The top of a pleated fabric bellows has to be fixed under a lifting deck, in a way that lets deck and bellows come apart for service. This part does it along the vehicle's two short ends, so 120 a year.

Measured from the deck's middle, the bellows' 1 mm thick upper lip lies from 783 to 794 mm along the vehicle. The strips on the long sides take everything beyond 449 mm across. The deck is 6 mm plate, flat underneath, and can be drilled where you ask, but its top must stay smooth. The next fold of the fabric hangs about 5 mm below the lip when the deck is down, out to 797 mm.

The bellows weighs 1.4 kg and is pulled open 100 mm at each lift. Only the top of the deck can be reached at assembly.

Since the fitter works from above, the threads have to be in this strip. The bellows is bonded to it beforehand, and countersunk M3 screws come down through the deck.

The strip runs from 783 to 802 mm, 19 mm wide, and is 898 mm long, so it butts against the long sides' strips. The fabric is glued to its inner 11 mm. The three threads, at 797 mm, lie outside the lip, so no screw pierces the fabric.

Three millimetres of S235 gives M3 six turns of thread. A 10 mm screw goes through 6 mm of deck and 3 mm of strip and ends 1 mm below, clear of the next fold.

Screws in the middle and 418 mm to each side are enough for a light bellows. The strip is laser cut, tapped and powder coated, with the threads plugged during coating, as the powder would otherwise clog an M3.

CAD program (CadQuery, mm):

```python
"""Short hem."""

import cadquery as cq

END_SCREW_X, END_SCREW_Y = 797, (-418, 0, 418)
BELLOWS_X = 797
BELLOWS_Y = 463
PLEAT = 14
HEM_T = 3
HEM_X = 802


result = (
    cq.Workplane("XY")
    .moveTo((BELLOWS_X - PLEAT + HEM_X) / 2, 0)
    .rect(HEM_X - (BELLOWS_X - PLEAT), 2 * (BELLOWS_Y - PLEAT))
    .extrude(HEM_T)
    .cut(
        cq.Workplane("XY")
        .pushPoints([(END_SCREW_X, y) for y in END_SCREW_Y])
        .circle(3 / 2)  # M3
        .extrude(HEM_T)
    )
)
```
